The moving blade of a toy's open knife switch is yours. Children will flick it, and now and then push it the wrong way.

Datum is the pivot, a 3 mm rivet through a plastic wall. The rivet is sprung and clamps the blade to the wall with about 100 N. The blade swings flat along the wall from 18 degrees above horizontal, shut, to 130, open, against plastic edges. The wall's top is 7.1 mm above the pivot, and a finger needs some 20 mm of blade beyond it when upright. When shut, a spring contact 7.5 to 9.8 mm from the pivot presses on the blade along its lower edge, which must run 2.3 mm below the pivot's line. The recess and contact suit a blade 0.8 mm thick.

It carries 1.1 A. Allow for a 20 N push at the tip in any direction, also square to the wall. We use 30,000 a year.

A push square to the wall decides the material. With 20 N at 28 mm, the blade bends where it leaves its eye: 20 x 23.4 = 468 N mm on a 4.6 x 0.8 mm section is about 950 MPa. Mild strip would stay bent; tempered spring steel returns. The blade is blanked flat from tempered strip and tumbled until its edges are smooth, because blanking leaves a burr that would cut a child's finger. It is then nickel plated for contact and baked, because plating can make hard steel brittle.

The 4.6 mm width puts the lower edge 2.3 mm from the pivot's line. A length of 28 mm to the tip's centre leaves about 23 mm of blade above the wall when upright.

The eye is 10 mm across, wider than the blade. Under the same push it pries on the rivet with 20 x 33/5 = 132 N. An eye only as wide as the blade would make that about 260 N.

The rivet hole is 3.1 mm, and the tip is fully round for the finger.

The part in build123d (millimetres):

```python
"""Switch lever. Its wide eye lies flat on the wall and bears a push from the side."""

from build123d import *

RIVET_PLAY = 0.1
LEVER_L, LEVER_W = 28, 4.6
LEVER_T, LEVER_EYE = 0.8, 10
PIVOT_D = 3
PIVOT_HOLE = PIVOT_D + RIVET_PLAY

with BuildPart() as lever:
    with BuildSketch() as blank:
        Circle(LEVER_EYE / 2)
        with Locations((LEVER_L / 2, 0)):
            SlotCenterToCenter(LEVER_L, LEVER_W)
        fillet(blank.vertices().filter_by(lambda v: 0 < v.X < LEVER_EYE / 2), 0.4)
        Circle(PIVOT_HOLE / 2, mode=Mode.SUBTRACT)
    extrude(amount=LEVER_T)

result = lever.part
```
